- Two of these, one on each side, let two people lift a 52 kg spray drone, often with gloves on.
- Seat: flat top of a frame member, 2 mm thick, with 4.5 mm holes at y = ±70 from the middle, reachable from below.
- The holes open into the closed frame, which holds the electronics and must stay dry (IP56).
- A cover stands 15.5 mm inboard of the line of holes. Outboard, the seat ends after 45 mm.
- Load: half the weight, doubled for a jerk: 510 N upward.
- Outdoors, with sun, spray chemicals and daily hosing.
- 10,000 a year.

The handle must fit a gloved hand and take 510 N. I mould it in PA6-GF30 as a bow 180 mm long, 28 mm wide and 75 mm high. The opening is about 120 mm wide and 59 mm high.

A solid bow would sink and warp in the mould. I hollow it to a channel with 2.2 mm walls, open toward the seat and the fingers, so that no rain stands in the grip. If all 510 N hung at the middle between the screws, the grip would see 510 x 140 / 4 = 18 N m, or about 70 MPa. A hand spreads the load, so the real value is lower. But the fingers bear on the channel's two lower edges, which are only 2.2 mm wide and would bite through a glove if they were sharp. So I round them to 1 mm, inside and outside, over the middle 95 mm of the grip. The rounding runs out just before the corners of the opening.

Each leg has a 7.6 mm boss for a 4.2 mm tapping screw from below. The pilot hole is 16 mm deep. Above it a wider core comes in from the top, so that the boss stays thin-walled over its whole height. Rain can stand in that core, above the screw. From there, and from under the boss, water can creep along the screw into the frame, and the handle itself has no seal against it. So each screw goes in with a ring of sealant under its head, which shuts the 4.5 mm hole from inside.

The model, in CadQuery:

```python
"""Carrying handle. A bow that is hollow from below, with a screw boss in each leg."""

import math
import cadquery as cq

SIDES = (1, -1)
LEAST_DRAFT = 0.6
DOCK_Y = 70
HANDLE = dict(half=90, top=72, high=75, wide=28, screw=DOCK_Y)
GRIP_WALL = [(10.7, 58.99), (13, 58.99), (12.32, 70), (9.97, 70)]  # section round one wall of the grip


def lean(depth, draft):
    return abs(depth) * math.tan(math.radians(draft))


def handle_body(inset, half, top, high, wide, **_):
    """A ruled loft through three rounded rectangles, with its sides moved inward by the inset."""
    w = wide / 2

    def section(level, x, y):
        outline = cq.Sketch().rect(2 * (x - inset), 2 * (y - inset)).vertices().fillet(5 - inset)
        return outline.moved(cq.Location(cq.Vector(0, 0, level)))

    return (
        cq.Workplane("XY")
        .placeSketch(
            section(0, w, half),
            section(0.72 * high - 0.4 * inset, w - 0.7, half - 2),
            section(high - inset, w - 2, top),
        )
        .loft(ruled=True)
    )


def handle_window(screw, high, **_):
    y0, y1, z1 = screw - 7, screw - 11, high - 16
    return (
        cq.Workplane("YZ")
        .polyline([(y0, -1), (y1, z1), (-y1, z1), (-y0, -1)])
        .close()
        .extrude(20, both=True)
        .edges("|X and >Z")
        .fillet(10)
    )


sizes = HANDLE
high = sizes["high"]

bosses = [(0, s * sizes["screw"]) for s in SIDES]  # their screws go in with sealant under the head

# the grip's walls, with their lower edges rounded for the fingers
grip_walls = (
    cq.Workplane("XZ")
    .polyline(GRIP_WALL)
    .close()
    .extrude(60, both=True)
    .edges("|Y and <Z")
    .fillet(1)
    .mirror("YZ", union=True)
)
rounding = (  # it runs out before the window's corners
    cq.Workplane("YZ")
    .polyline([(51.5, 58), (47.5, 60), (-47.5, 60), (-51.5, 58)])
    .close()
    .extrude(20, both=True)
    .cut(grip_walls)
)

boss_posts = cq.Workplane("XY").pushPoints(bosses).circle(7.6 / 2).extrude(high, taper=-LEAST_DRAFT)
room = handle_body(2.2, **sizes).cut(boss_posts)

screw_hole = (
    cq.Workplane("XZ")
    .polyline([(0, 0), (1.7, 0), (1.53, 16), (2.3, 16), (2.3 + lean(high - 16, LEAST_DRAFT), high), (0, high)])
    .close()
    .revolve(360, (0, 0), (0, 1))
)

part = handle_body(0, **sizes).cut(room).cut(handle_window(**sizes)).cut(rounding)
for x, y in bosses:
    part = part.cut(screw_hole.translate((x, y, 0)))

result = part
```
